Two glass-laminate levers straddle a copper contact rod, 21.8 mm in diameter, and drive it to and fro through a cross pin, which is the part wanted. The rod has an 8 mm cross hole. The levers are 5 mm thick, with their inner faces 42 mm apart, and have slots 8.2 mm wide in which the pin slides about 5 mm as they swing. If one contact sticks, its pin takes the whole push of the spring and, through a horn that breaks stuck contacts free, the operator's pull of 343 N on the hand lever: together up to 1,800 N, in SF6 at down to -40 °C. It goes in from the side once rod and levers are in place, and must not wander out in 1,000 cycles. Allow for 2,400 a year.

Since the pin must slide in sideways through lever, rod and lever, it is plain and of one diameter, with nothing but a clip groove near each end.

It is ground to 7.94 mm, so it runs freely in the rod's 8 mm hole and in the slots. Each lever pushes with up to 900 N, about 12.6 mm out from the rod's side. The bending stress is 900 x 12.6 / 49 = 231 MPa, which leaves mild steel, yielding at 235 MPa, no margin. Wear asks for a harder steel too, as glass fibre is abrasive. So the pin is 42CrMo4, hardened and tempered to yield at about 900 MPa, then ground centreless.

The grooves are 6 mm in diameter and 0.75 mm wide, for standard 6 mm retaining clips. They start 26.2 mm from the middle, 0.2 mm outside the levers, so the clips do not pinch them. At 60 mm overall, 3 mm of pin remains beyond each groove to back the clip. Chamfers of 0.8 mm lead it in.

CAD program (CadQuery, mm):

```python
"""Drive pin."""

import cadquery as cq

PLAY = 0.2
RUN = 0.06
PIN_D = 8
STRAP_W = 40
ARM_T = 5
ARM_GAP = STRAP_W + 2
ARM_OUT = ARM_GAP / 2 + ARM_T


def groove(inner, outer, z, width):
    return cq.Workplane("XY", origin=(0, 0, z)).circle(outer / 2).circle(inner / 2).extrude(width)


pin = (
    cq.Workplane("XY")
    .circle((PIN_D - RUN) / 2)
    .extrude(ARM_OUT + 4, both=True)
    .faces("<Z or >Z")
    .edges()
    .chamfer(0.8)
)
for side in (1, -1):
    pin = pin.cut(groove(6, PIN_D, side * (ARM_OUT + PLAY), side * 0.75))  # DIN 6799 6

result = pin
```
